In a small toy aircraft a soft lithium pouch cell lies under a circuit board with hard plastic connectors on its underside. We need something between them, so that a crash cannot drive a connector into the pouch or let the cell rattle.

Datum: the centre of the pouch's top face. The pouch is 18 wide and 24 long, with its long edges rounded at 1.5 mm. The connectors reach down to 1.5 mm above it, their plugs to 1.4 mm. They lie within 6.6 mm either side of the centre, and from 11.5 mm in front of it to 7.5 mm behind. The steel head of one board screw, 2.7 across, reaches down to 1.9 mm above the pouch, 5.8 mm to the right of the centre and 9.6 mm behind it. The cell weighs 6 g and swells slightly with age. The part must stay with the cell when the cell is changed. 200,000 a year.

The gap is filled with soft foam, 2 thick. The connectors squeeze it 0.5 and the plugs 0.6, a quarter to a third of its thickness. Foam 1.5 thick would just touch the connectors and be squeezed only 0.1 by the plugs, which is too little to stop a rattle: such sheet varies by about 0.15 either way, and the pouch and the mouldings vary too, so some cells would lie loose. Foam also gives when the pouch swells, where a solid sheet would press the plugs into it.

At 14 wide it covers the connectors on both sides and still sticks only to the pouch's flat, which is 15 wide between the rounded edges. It is as long as the pouch, 24, so it is laid on by eye against the ends and covers the connectors wherever they stand over the pouch. It also lies under the screw head, all but 0.15 at the head's outer edge.

One face is self-adhesive, so the pad leaves with the old cell. It is die cut from sheet, and the corners are rounded to 1 mm so that they do not lift.

CAD program (CadQuery, mm):

```python
"""Cell pad."""

import cadquery as cq

TAPE_R = 1
CELL_PAD_SIZE = (14, 24, 2)  # soft foam, squeezed to 1.5 under the connectors
size = CELL_PAD_SIZE
corner = TAPE_R

result = (
    cq.Workplane("XY")
    .box(*size, centered=(True, True, False))
    .edges("|Z")
    .fillet(corner)
)
```
